Between a robot's hood and its camera head stands a housing that hides cables, shelters a lidar and presents the emergency stop. Datum: the head's pan axis at the hood's top surface; front is −x.

- Head's base plate: 104 square, underside at 66. It rests on its own four 11 mm pillars on an 86 square.
- Foam gaskets, 1 mm thick when squeezed, seal top and foot.
- M4 screws on a 40 square go down through the hood into metal. They, and a cable plug on the axis, are reached from above before the head goes on.
- Lidar: 74 mm in diameter, centred at x = −162, top at 34. It needs cover from falling dust.
- Stop button: 16 mm thread, facing up and to the rear.
- IP54, 60 a year.

The pillars already carry the head, so this is only a cover: PA12 printed from powder, 2.5 mm thick, then painted. Printing builds the visor, web and slopes in one piece without tooling.

The body is 213 × 104 mm and 64 mm high, which leaves 1 mm at top and foot for the gaskets. The pillars pass through 11.6 mm holes and do not load it.

A web across the foot takes the four screws. It stands on a 1 mm pad, so the screws pull against something solid and the gasket keeps its gap. A 70 mm opening in the top admits the key and the cable plug, which passes the web by a 22 mm hole.

The visor is a hollow tray that reaches x = −201, just past the lidar's front edge at −199, with its rim 1 mm above the lidar. At the rear the upper edge is cut to a slope, and the stop button sits in its middle.

The model, in CadQuery:

```python
"""Pedestal. Here x runs from the robot's middle and z from the floor, so the brief's datum lies at x = 73, z = 516."""

import cadquery as cq

PAN_X = 73
CLEAR = {3: 3.4, 4: 4.5, 5: 5.5, 6: 6.6}
GASKET_GAP = 1
WALL = 2.5
HOOD_Z = 516
PANEL_THREAD = 16
PEDESTAL_W, PEDESTAL_Z = 104, 582
PEDESTAL_FOOT, PEDESTAL_TOP = HOOD_Z + GASKET_GAP, PEDESTAL_Z - GASKET_GAP
PEDESTAL_SIDE = [(-35, PEDESTAL_FOOT), (178, PEDESTAL_FOOT), (178, 545), (145, PEDESTAL_TOP), (-21, PEDESTAL_TOP), (-35, 567)]
VISOR_Z, VISOR_PLAN = 551, [(-107, 52), (-128, 20)]
PEDESTAL_SCREWS = 40
PEDESTAL_HOLE = 70
WAY_D = 22
BASE_BOLTS = 86
PILLAR_D = 11
FOOT = (True, True, False)

(STOP_X0, STOP_Z0), (STOP_X1, STOP_Z1) = PEDESTAL_SIDE[2:4]
STOP = cq.Plane(
    origin=((STOP_X0 + STOP_X1) / 2, 0, (STOP_Z0 + STOP_Z1) / 2),
    xDir=(0, 1, 0),
    normal=(STOP_Z1 - STOP_Z0, 0, STOP_X0 - STOP_X1),
)

front, eave = PEDESTAL_SIDE[-1]
visor = [(front, PEDESTAL_W / 2), *VISOR_PLAN, *[(x, -y) for x, y in VISOR_PLAN[::-1]], (front, -PEDESTAL_W / 2)]

# the room inside, which is open at the bottom
below = [(x, z - 10) for x, z in PEDESTAL_SIDE[:2]]
room = (
    cq.Workplane("XZ")
    .polyline(below + PEDESTAL_SIDE[2:])
    .close()
    .offset2D(-WALL, "intersection")
    .extrude(PEDESTAL_W / 2 - WALL, both=True)
)

# shelters the lidar
visor_plane = cq.Workplane("XY", origin=(0, 0, VISOR_Z))
visor_body = visor_plane.polyline(visor).close().extrude(eave - VISOR_Z)
visor_room = (
    cq.Workplane("XY", origin=(0, 0, VISOR_Z))
    .polyline(visor)
    .close()
    .offset2D(-WALL, "intersection")
    .extrude(eave - VISOR_Z - WALL)
)

# floor web on its pad, screwed down through the opening above it
web = cq.Workplane("XY", origin=(PAN_X, 0, PEDESTAL_FOOT)).box(
    PEDESTAL_SCREWS + 16, PEDESTAL_W - WALL, WALL, centered=FOOT
)
pad = cq.Workplane("XY", origin=(PAN_X, 0, PEDESTAL_FOOT - GASKET_GAP)).box(
    PEDESTAL_SCREWS + 16, PEDESTAL_SCREWS + 16, GASKET_GAP, centered=FOOT
)

floor = cq.Workplane("XY", origin=(PAN_X, 0, PEDESTAL_FOOT + WALL))
top = cq.Workplane("XY", origin=(PAN_X, 0, PEDESTAL_TOP))

pedestal = (
    cq.Workplane("XZ")
    .polyline(PEDESTAL_SIDE)
    .close()
    .extrude(PEDESTAL_W / 2, both=True)
    .cut(room)
    .union(visor_body)
    .cut(visor_room)
    .union(web)
    .union(pad)
    .copyWorkplane(floor)
    .rarray(PEDESTAL_SCREWS, PEDESTAL_SCREWS, 2, 2)
    .hole(CLEAR[4], WALL + GASKET_GAP)
    .copyWorkplane(floor)
    .pushPoints([(0, 0)])
    .hole(WAY_D, WALL + GASKET_GAP)
    .copyWorkplane(top)
    .pushPoints([(0, 0)])
    .hole(PEDESTAL_HOLE, WALL)
    .copyWorkplane(top)
    .rarray(BASE_BOLTS, BASE_BOLTS, 2, 2)
    .hole(PILLAR_D + 0.6, WALL)
    .copyWorkplane(cq.Workplane(STOP))
    .pushPoints([(0, 0)])
    .hole(PANEL_THREAD + 0.3, WALL)
)

result = pedestal
```
